A worn lifting frame hangs on its padded waist belt through pairs of flanged spacers, and this part takes the load of one pair into a 1 mm ABS panel inside the belt. The spacers have 7.9 mm bodies and 12 mm flanges, and stand 8 mm to each side of the pair's middle; the flanges press the part against the panel, and foam 8 mm thick may be cut away around it over 40 by 32 mm. At worst the suit and its blocks, 24 kg, hang on one pair, which with shocks pulls with 700 N in the plane of the panel, in sweat and damp, and 450 parts are needed a year.

Half of 700 N on the panel alone would press 350 / (8 × 1) = 44 MPa into the edge of each hole, too much for ABS. A plate bonded to the panel takes the spacers instead and passes their load on over its whole face.

I laser-cut it from 1.21 mm 5052-H32 sheet and anodise it against sweat. Each spacer then bears with 350 / (8 × 1.21) = 36 MPa. The outline is 34 by 26 mm, which leaves 3 mm beyond the flanges lengthwise and 7 mm across. That gives about 750 mm² of bond, so the glue sees roughly 0.9 MPa.

The two holes are 8 mm, 16 mm apart, a close fit on the spacers. The corners have a 6 mm radius, so they don't cut into the foam. The part stays flat: one cut and no bends.

The model, in build123d:

```python
"""Belt doubler."""

import math
from build123d import *

CUT = Mode.SUBTRACT
X, Y, Z = Vector(1, 0, 0), Vector(0, 1, 0), Vector(0, 0, 1)
BOTH = (-1, 1)
PAD_SCREW = (8, 28)
PAD_HOLE = 8
DOUBLER = (34, 26, 1.21)


def corners(points, close=True):
    """A polygon through (u, v) or (u, v, radius), its corners rounded."""
    spots, runs = [Vector(p[:2]) for p in points], []
    for k, p in enumerate(points):
        here = spots[k]
        if len(p) < 3:
            runs.append((here, None, here))
            continue
        back, on = (spots[k - 1] - here).normalized(), (spots[(k + 1) % len(spots)] - here).normalized()
        half = math.radians(back.get_angle(on)) / 2
        leg = p[2] / math.tan(half)
        runs.append((here + back * leg, here + (back + on).normalized() * (p[2] / math.sin(half) - p[2]), here + on * leg))
    return chained(runs, close)


def chained(runs, close):
    edges = []
    for k, (start, middle, end) in enumerate(runs):
        if middle is not None:
            edges.append(Edge.make_three_point_arc(start, middle, end))
        following = runs[(k + 1) % len(runs)][0]
        if (close or k + 1 < len(runs)) and (following - end).length > 1e-6:
            edges.append(Edge.make_line(end, following))
    return Wire(edges)


def oblong(u0, v0, u1, v1, r=0):
    return corners([(u, v, r) if r else (u, v) for u, v in ((u0, v0), (u1, v0), (u1, v1), (u0, v1))])


def circle(r, u=0, v=0):
    return Wire.make_circle(r, Plane((u, v, 0)))


def slab(outline, axis, low, high, mode=Mode.ADD, at=Location()):
    """Extrudes an outline along x (drawn in y, z), y (in x, z) or z (in x, y)."""
    plane, way = {"x": (Plane.YZ, X), "y": (Plane.XZ, Y), "z": (Plane.XY, Z)}[axis]
    sketch = at * Pos(way * low) * plane.location * Face(outline)
    extrude(sketch, high - low, dir=turned_by(at, way), mode=mode)


def turned_by(place, way):
    return (place * Pos(Vector(way))).position - place.position


PAIR_HOLES = [circle(PAD_HOLE / 2, s * PAD_SCREW[0]) for s in BOTH]

wide, high, thick = DOUBLER
with BuildPart() as part:
    slab(oblong(-wide / 2, -high / 2, wide / 2, high / 2, 6), "z", 0, thick)
    for outline in PAIR_HOLES:
        slab(outline, "z", 0, thick, CUT)

result = part.part
```
